A ceiling robot's white sheet-metal housing has a round well in its underside, through which a steel shaft swings. Three slots, 74 mm wide, cut the well's edge into thirds. This part finishes one third. Datum: the well's axis and the underside's outer face.

- The well's wall is sheet with its inner face at radius 145. It stops 13 mm above the underside.
- The underside's sheet stops at radius 158. Both edges are raw.
- The shaft is 12 mm thick here and pivots on the axis, 145 mm above the underside. It tilts by up to 40° at work and must pass clear.
- Its joints lock at 45°. If an arm is let down by hand and the shaft leans this way, between two slots, it must come to rest on this part before that, without scoring.
- The ends must lie flush with the slots.
- White, wiped down. 300 a year, with no budget for a mould.

The part has to bridge two sheet edges with a rounded, double-curved surface that a steel shaft can lean on. Nylon is kind to the shaft, and printing PA12 powder gives the shape without a mould. As printed, though, its surface is rough and slightly porous, and would not wipe clean or stay white. Each lip is therefore vapour-smoothed, which closes the pores and needs no mould either. The faces that take glue are then roughened with abrasive paper, to give it a hold.

In section it is an L with a filled corner. A 1.5 mm skin laps 8 mm over each sheet's outer face, with 0.1 mm for glue. Behind it a 45° face fills the 13 mm gap between the raw edges, so that the middle is 4.7 mm thick where the shaft lands.

The outer corner has a 16 mm radius, and this sets the angle of contact. At 40° the shaft passes about 16 mm clear. It touches at about 44.5°, half a degree before its joints lock. A sharp corner would stand further in and meet the shaft earlier, on an edge.

The ends are cut along the planes of the slots' walls.

CAD program (FreeCAD, mm):

```python
"""Well lip. Blends the well into the underside. The shaft tilts by 40 degrees at work; at 44.5, short of its cardans' 45, it leans on this nylon and on no sheet's edge.
Printed in white PA12 powder, then vapour-smoothed, so that it wipes clean; the glued faces are roughened afterwards.
The origin lies on the well's axis, 95 mm above the underside's outer face; z points up, and x runs out through the middle of this third."""

import math
import FreeCAD as App
import Part
from FreeCAD import Vector

LOBE_TURN = 60  # degrees from the middle of a slot to the middle of a lobe, the third of the housing between two slots
BOND = 0.2  # glue gap, on the diameter
SLOT = 74
WELL_R = 145
WELL_BLEND, WELL_CUT, WELL_LAP, WELL_SKIN = 16, 13, 8, 1.5  # the lip round the well: its radius, how far the sheets end short of the corner, and its lap over them
NOSE_X = 530
BOTTOM_Z = -95
TOP_Z = 205


def lobe_plan():
    """A lobe from above, between two slots, as far out as the lip needs it."""
    turn = math.radians(LOBE_TURN)
    apex = SLOT / 2 / math.sin(turn)
    wide = (NOSE_X * math.cos(turn), NOSE_X * math.sin(turn))
    points = [
        Vector(apex, 0, -TOP_Z),
        Vector(apex + wide[0], -wide[1], -TOP_Z),
        Vector(apex + wide[0], wide[1], -TOP_Z),
    ]
    return Part.Face(Part.makePolygon(points + points[:1]))


r, z, reach = WELL_R - BOND / 2, BOTTOM_Z - BOND / 2, WELL_CUT + WELL_LAP
corner = (r - WELL_SKIN, z - WELL_SKIN)
plan = lobe_plan()

# The section, with its outer corner rounded
blend_start = Vector(corner[0], 0, corner[1] + WELL_BLEND)
blend_end = Vector(corner[0] + WELL_BLEND, 0, corner[1])
short = WELL_BLEND * (1 - math.sqrt(0.5))
blend_middle = Vector(corner[0] + short, 0, corner[1] + short)
outline = Part.makePolygon([
    blend_end,
    Vector(r + reach, 0, corner[1]),
    Vector(r + reach, 0, z),
    Vector(r + WELL_CUT, 0, z),
    Vector(r, 0, z + WELL_CUT),
    Vector(r, 0, z + reach),
    Vector(corner[0], 0, z + reach),
    blend_start,
])
blend = Part.Arc(blend_start, blend_middle, blend_end).toShape()
section = Part.Face(Part.Wire(outline.Edges + [blend]))

# Half a turn, centred on x, is wider than the lobe
section.rotate(Vector(0, 0, 0), Vector(0, 0, 1), -90)
lip = section.revolve(Vector(0, 0, 0), Vector(0, 0, 1), 180)
lip = lip.common(plan.extrude(Vector(0, 0, 2 * TOP_Z)))

result = lip
Part.show(result)
```
